- Holds one person's hat above their coat on a wall rack.
- Datum: the rail's front face, midway between two pilot holes that lie level, 20 mm apart.
- Rail: flat spruce, 20 mm thick, reaching 62 mm above the datum and 52 mm below.
- Screws: 4 x 22, countersunk, 8 mm heads. They should enter the rail 16 to 17 mm.
- Shelf: its underside is 145 mm above the datum; at least 60 mm must stay free above the hat's place.
- The next hook is 143 mm away. Up to 120 mm is free in front of the rail.
- Ends that touch cloth are blunt, at least 10 mm across.
- Worst load: 200 N straight down on either hanging point, without breaking.
- Indoors, handled daily.
- 20,000 a year.

Two prongs, a plate and blunt ends in one piece suggest a casting. Grey iron, sand cast on its side, is strong enough and lets the stem change section.

The hat ball is 14 mm across, 70 mm out and 64 mm up, which leaves 74 mm under the shelf. The coat ball is 13 mm across and 38 mm out. One oval stem joins them along the plate. It is about 10 x 13 mm at the hat prong's root, where 200 N gives about 67 MPa, and thins towards the balls.

The egg-shaped plate reaches 26.8 mm below the screws. That lever holds each screw's pull to about 261 N. The plate is 5.5 mm thick at the screws, so they enter 16.9 mm.

The mould parts on the plane of symmetry. Round sections, a crowned front and 1 degree on the back give draft. The balls get no chills, which would turn iron this thin white and brittle. A high-carbon grey iron swells as its graphite forms and so largely makes up its own shrinkage; saw the first castings through the balls to look for holes. The screw holes are drilled and countersunk, and the hook is tumbled and painted black.

CAD program (CadQuery, mm):

```python
"""Hook."""

from math import asin, cos, radians, sin, sqrt, tan
import cadquery as cq

PLATE_W, PLATE_TOP, PLATE_TIP, PLATE_TIP_R = 31, 19, -29, 6
PLATE_T, CROWN_R, RIM_R = 6, 100, 1.5  # the plate's section
BACK_DRAFT = 1  # the back stays as cast, and falls away from the parting
HAT_BALL, HAT_BALL_D = (70, 64), 14
COAT_BALL, COAT_BALL_D = (38, -10), 13
SPINE_OUT, SPINE_END = 6.5, -12  # the stem runs along the plate between the two prongs
ROOT_R, RISE, RISE_L = 13, 30, 30  # bend, angle and straight of the hat prong
STEM = [(0, 8, 8), (0.2, 8.5, 9), (0.35, 9, 11), (0.5, 10, 13), (0.8, 8.5, 9.5), (1, 8, 8)]
STEM_BLEND, BALL_BLEND = 1.5, 2
HOOK_SCREW_PITCH = 20
HOOK_SCREW_X = (-HOOK_SCREW_PITCH / 2, HOOK_SCREW_PITCH / 2)
HOOK_FACE = PLATE_T - CROWN_R + sqrt(CROWN_R**2 - (HOOK_SCREW_PITCH / 2) ** 2)  # the plate's thickness at the screws
HEAD_SUNK = 0.4
HOOK_SCREW_D = 4
HOOK_CLEAR_D = 4.5
HOOK_SINK_D = 2 * (HOOK_SCREW_D + HEAD_SUNK)
PROFILE = cq.Plane(origin=(0, 0, 0), xDir=(0, -1, 0), normal=(-1, 0, 0))  # x out from the rail, y up


def plate_blank():
    """The egg shape of a hook's plate, extruded through the plane of the rail's front face."""
    brow = PLATE_TOP - PLATE_W / 2
    drop = brow - PLATE_TIP
    flank_r = ((PLATE_W / 2) ** 2 + drop**2) / PLATE_W
    half = asin(drop / flank_r) / 2
    mid_x = PLATE_W / 2 - flank_r + flank_r * cos(half)
    mid_y = brow - flank_r * sin(half)
    return (
        cq.Workplane("XZ", origin=(0, PLATE_T, 0))
        .moveTo(PLATE_W / 2, brow)
        .threePointArc((0, PLATE_TOP), (-PLATE_W / 2, brow))
        .threePointArc((-mid_x, mid_y), (0, PLATE_TIP))
        .threePointArc((mid_x, mid_y), (PLATE_W / 2, brow))
        .close()
        .extrude(3 * PLATE_T)
        .edges("|Y")
        .edges("<Z")
        .fillet(PLATE_TIP_R)
    )


def join(body, tool, blend):
    """Unite two bodies and fillet the edges where their surfaces meet."""

    def on_both(edge):
        middle = cq.Vertex.makeVertex(*edge.positionAt(0.5).toTuple())
        return all(middle.distance(part.val()) < 0.01 for part in (body, tool))

    return body.union(tool).edges().filter(on_both).fillet(blend)


def hook_casting():
    """Origin on the plate's back, between the screws; the mould parts on x = 0."""
    # Plate, crowned in front and sloped behind for draft
    crown = cq.Workplane(origin=(0, CROWN_R - PLATE_T, 0)).cylinder(2 * CROWN_R, CROWN_R)
    fall = PLATE_W * tan(radians(BACK_DRAFT))
    behind = (
        cq.Workplane(origin=(0, 0, -PLATE_W))
        .polyline(
            [(0, 0), (PLATE_W, -fall), (PLATE_W, 2 * PLATE_T), (-PLATE_W, 2 * PLATE_T), (-PLATE_W, -fall)]
        )
        .close()
        .extrude(2 * PLATE_W)
    )
    casting = plate_blank().intersect(crown).faces("<Y").edges().fillet(RIM_R).cut(behind)

    # One oval stem from the coat prong's ball, along the plate, to the hat prong's ball
    rise = radians(RISE)
    path = (
        cq.Workplane(PROFILE)
        .moveTo(*COAT_BALL)
        .lineTo(COAT_BALL[0], SPINE_END)
        .tangentArcPoint((SPINE_OUT, SPINE_END), relative=False)
        .lineTo(SPINE_OUT, 0)
        .tangentArcPoint((SPINE_OUT + ROOT_R * (1 - sin(rise)), ROOT_R * cos(rise)), relative=False)
        .polarLine(RISE_L, RISE)
        .tangentArcPoint(HAT_BALL, relative=False)
        .wire()
        .val()
    )
    sections = [
        cq.Workplane(cq.Plane(path.positionAt(share), xDir=(1, 0, 0), normal=path.tangentAt(share)))
        .ellipse(width / 2, depth / 2)
        .val()
        for share, width, depth in STEM
    ]
    stem = cq.Workplane(obj=cq.Solid.sweep_multi(sections, path))
    casting = join(casting, stem, STEM_BLEND)
    for (out, up), d in ((HAT_BALL, HAT_BALL_D), (COAT_BALL, COAT_BALL_D)):
        ball = cq.Workplane(origin=(0, -out, up)).sphere(d / 2)
        casting = join(casting, ball, BALL_BLEND)
    return casting


screws = [(x, 0) for x in HOOK_SCREW_X]
hook = (
    hook_casting()
    .copyWorkplane(cq.Workplane("XZ", origin=(0, -HOOK_FACE, 0)))
    # Room for the screw heads past the flanks of the stem
    .pushPoints(screws)
    .circle(HOOK_SINK_D / 2)
    .cutBlind(HAT_BALL[0])
    .pushPoints(screws)
    .cskHole(HOOK_CLEAR_D, HOOK_SINK_D, 90)
)

result = hook
```
